- Front cover of a tape mechanism in a rack unit: passes cartridges and cooling air, and carries a dust flap.
- Datum: x from the bay's middle, y back from the front plane, z from the unit's underside.
- Room: y 0 to 6 (mechanism's face), z 0 to 43.6, x ±74.5.
- Cartridge 105.4 x 21.5 mm, centred on x -11, bottom at z 15.2. The mechanism's funnel starts 110.6 mm wide.
- Pockets beside the funnel, 55 to 57.8 mm from its middle, z 19 to 29, have rear-facing shoulders at y 15.
- Flap: 2.2 mm pivots at x -71.5 and 54, y 4, z 39.7, put in from behind. It shuts forward onto a face at y 2. The mechanism blocks the pivots from behind.
- Eject button, 9 mm, at x 52.3, z 31.4. Light pipe, 3 mm, at x 61.2, z 28.2.
- Air: at least 400 mm², below z 12.5.
- Flame class V-0. 1,500 a year.

One moulding in PC-ABS V-0 does all of this without screws. The front wall is 2 mm thick and the rim 1.8 mm, with 1° of draft. It is 148.8 mm wide, which leaves 0.1 mm a side at its back edge.

The mouth is 110.6 x 24.3 mm, the funnel's own width, with its sill level with the cartridge's path. Below it, two louvres leave gaps of 2 x 110.6 mm, 442 mm² together. Their floors rise inward.

Two arms, 1.5 mm thick, reach into the pockets and snap behind the shoulders. They bend 0.53 mm over 13 mm: 1.5 x 1.5 x 0.53 / 13² = 0.7 % strain, low for this plastic. The barbs point towards the mouth, so the tool forms them through it and needs no slide.

The flap's bearings are slots of 2.5 mm, open to the rear. The flap drops in from behind, and the mechanism closes them once the bezel is on. The button's hole is 9.8 mm.

The part in CadQuery (millimetres):

```python
"""Bezel."""

from math import radians, tan
import cadquery as cq

HEIGHT = 43.65
MID = HEIGHT / 2
BEZEL_DEPTH = 6
BEZEL_W, BEZEL_H, BEZEL_WALL, BEZEL_RIM, BEZEL_STEP, DRAFT = 148.8, 43, 2, 1.8, 0.4, 1
MOUTH_X, MOUTH_HALF, MOUTH_Z, SILL_NOTCH_X, SILL_NOTCH = -11, 55.3, (15.2, 39.5), 25, (10, 0.6)
LOUVRES, LOUVRE_GAP = ((1.6, 6.4), (7.4, 11.6)), 2
PIVOT_Y = 4
PIVOT_Z = 39.7
PIVOT_D = 2.2
PIVOT_ENDS = (-60.5, 65)
SNAP_Z, SNAP_W, SNAP_T, SNAP_CATCH, SNAP_TIP, BARB = 24, 10, 1.5, 15, 18, 0.6
EJECT_AT = (52.3, 31.4)
EJECT_D = 9
READY_AT = (61.2, 28.2)
READY_D = 3


def pm(half, middle=0):
    return middle - half, middle + half


def block(xs, ys, zs):
    size = [abs(b - a) for a, b in (xs, ys, zs)]
    return cq.Workplane("XY").box(*size).translate((sum(xs) / 2, sum(ys) / 2, sum(zs) / 2))


def rounded(width, height):
    return cq.Sketch().rect(width, height).vertices().fillet(0.8)


def drill(at, d, depth):
    return cq.Workplane("XZ").moveTo(*at).circle(d / 2).extrude(-depth)


def snap_arm():
    """The right snap arm of the bezel, from the middle of the mouth. It leans in and narrows by the draft."""
    lean = tan(radians(DRAFT))
    inner = [(MOUTH_HALF - (y - BEZEL_WALL) * lean, y) for y in (BEZEL_WALL, SNAP_CATCH, SNAP_TIP)]
    root, catch, tip = inner
    arm = (
        cq.Workplane("XY", origin=(0, 0, SNAP_Z))
        .polyline([(root[0] + SNAP_T, root[1]), (tip[0] + SNAP_T, SNAP_TIP), (tip[0] + 0.4, SNAP_TIP),
                   (catch[0] - BARB, SNAP_CATCH + 0.5), (catch[0] - BARB, SNAP_CATCH), catch, root])
        .close()
        .extrude(SNAP_W / 2, both=True)
    )
    draft = (
        cq.Workplane("ZX", origin=(MOUTH_HALF, BEZEL_WALL, SNAP_Z))
        .rect(SNAP_W, SNAP_W)
        .extrude(SNAP_TIP, taper=DRAFT)
    )
    return arm.intersect(draft)


back = cq.Workplane("XZ", origin=(0, BEZEL_DEPTH, MID))
mouth, pivot_r = pm(MOUTH_HALF, MOUTH_X), PIVOT_D / 2 + 0.15

pocket = (
    back.placeSketch(rounded(BEZEL_W - 2 * BEZEL_RIM, BEZEL_H - 2 * BEZEL_RIM))
    .extrude(BEZEL_DEPTH - BEZEL_WALL, taper=DRAFT)
)
bezel = (
    back.placeSketch(rounded(BEZEL_W, BEZEL_H))
    .extrude(BEZEL_DEPTH, taper=DRAFT)
    .cut(pocket)
    .faces("|Y").faces(">Y[1]").edges().fillet(0.5)
    .cut(block(mouth, (0, BEZEL_STEP), (0, HEIGHT)))
    .cut(block(mouth, (0, BEZEL_WALL), MOUTH_Z))
)
for x in pm(SILL_NOTCH_X, MOUTH_X):
    bezel = bezel.cut(block(pm(SILL_NOTCH[0] / 2, x), (0, BEZEL_WALL), (MOUTH_Z[0] - SILL_NOTCH[1], MOUTH_Z[0])))
for low, high in LOUVRES:
    louvre = (
        cq.Workplane("YZ", origin=(MOUTH_X, 0, 0))
        .polyline([(BEZEL_STEP, low), (BEZEL_WALL - 0.5, high - LOUVRE_GAP), (BEZEL_WALL, high - LOUVRE_GAP),
                   (BEZEL_WALL, high), (BEZEL_STEP, high)])
        .close()
        .extrude(MOUTH_HALF, both=True)
    )
    bezel = bezel.cut(louvre)
bezel = bezel.cut(drill(EJECT_AT, EJECT_D + 0.8, BEZEL_WALL)).cut(drill(READY_AT, READY_D, BEZEL_WALL))

for end in PIVOT_ENDS:  # cradles of the flap, closed by the drive
    x, s = MOUTH_X + end, 1 if end > 0 else -1
    cradle = block((x - 2.5 * s, x + 1.5 * s), (BEZEL_WALL, PIVOT_Y + 1), (PIVOT_Z - 2.5, HEIGHT - 1.5))
    slot = (
        cq.Workplane("YZ", origin=(x + 0.2 * s, 0, 0))
        .center(PIVOT_Y + 0.5, PIVOT_Z)
        .slot2D(1 + 2 * pivot_r, 2 * pivot_r)
        .extrude(-2.7 * s)
    )
    bezel = bezel.union(cradle).cut(slot)

for arm in (snap_arm(), snap_arm().mirror("YZ")):
    bezel = bezel.union(arm.translate((MOUTH_X, 0, 0)))

result = bezel
```
